The battery housing of a crop sprayer is a bent sheet cover that needs its right end closed, and this end also serves as the operator's panel. Seen from its rear lower corner, the cover's outside is 405 mm deep and 189 mm high, with a 50 mm round at the upper front and 3.5 mm at the upper rear; M5 thumb screws hold it to the deck at 115 and 295 mm forward, 16 mm up. The panel takes a stop button with a 40 mm head, a key switch and a charging socket with 30 mm collars, all for 22 mm holes, with 30 × 40 mm contact blocks behind the first two; it stands in spray and wash water, and we need 100 a year.

A flat blank closes the cover and carries the controls, so it needs no bends. It is laser-cut from 1.5 mm 5052 aluminium, follows the cover's outside exactly and is welded to it along the rear, top and front.

The three 22.3 mm holes stand in a row 135 mm up, at 75, 145 and 215 mm from the rear edge. The 70 mm pitch leaves 35 mm between the stop button's head and the key switch's collar, room for gloved fingers. It also keeps the two contact blocks 40 mm apart.

The stop button comes first, nearest the rear corner. Two welded edges lie within 75 mm of it, and they stiffen the thin sheet where it will be struck.

Two 5.5 mm holes take the thumb screws. A 3 mm hole near the lower front edge lets the finished housing hang while it is powder coated.

The model, in FreeCAD:

```python
"""Front hood right end.

x runs forward from a point 135 mm ahead of the rear edge, y up from the lower edge, z out of the housing.
"""

import FreeCAD as App
import Part
from FreeCAD import Vector

CLEAR = {3: 3.4, 4: 4.5, 5: 5.5, 6: 6.6, 8: 9, 10: 11}  # ISO 273
SKIN, SKIN_BEND = 1.5, 2
FRONT_Y = (-135, 270)
FRONT_H = 189
FRONT_ROUND = 50
FRONT_KNOBS = (-20, 160)
KNOB_Z = 16
HANG_HOLE, HANG_HOLE_AT = 3, (222, 10)  # the front housing hangs by these holes in its ends while it is coated
PANEL_HOLE, STOP_AT, KEY_AT, CHARGE_AT = 22.3, (-60, 135), (10, 135), (80, 135)  # on the right end of the front housing


def hole(at, diameter):
    return Part.makeCylinder(diameter / 2, SKIN + 2, Vector(at[0], at[1], -1))


end = Part.makeBox(FRONT_Y[1] - FRONT_Y[0], FRONT_H, SKIN, Vector(FRONT_Y[0], 0, 0))
for x, radius in [(FRONT_Y[1], FRONT_ROUND), (FRONT_Y[0], SKIN_BEND + SKIN)]:
    middle = Vector(x, FRONT_H, SKIN / 2)
    end = end.makeFillet(radius, [e for e in end.Edges if e.CenterOfMass.distanceToPoint(middle) < 0.01])

holes = [hole((y, KNOB_Z), CLEAR[5]) for y in FRONT_KNOBS]
holes.append(hole(HANG_HOLE_AT, HANG_HOLE))
holes += [hole(at, PANEL_HOLE) for at in (STOP_AT, KEY_AT, CHARGE_AT)]

result = end.cut(holes)
Part.show(result)
```
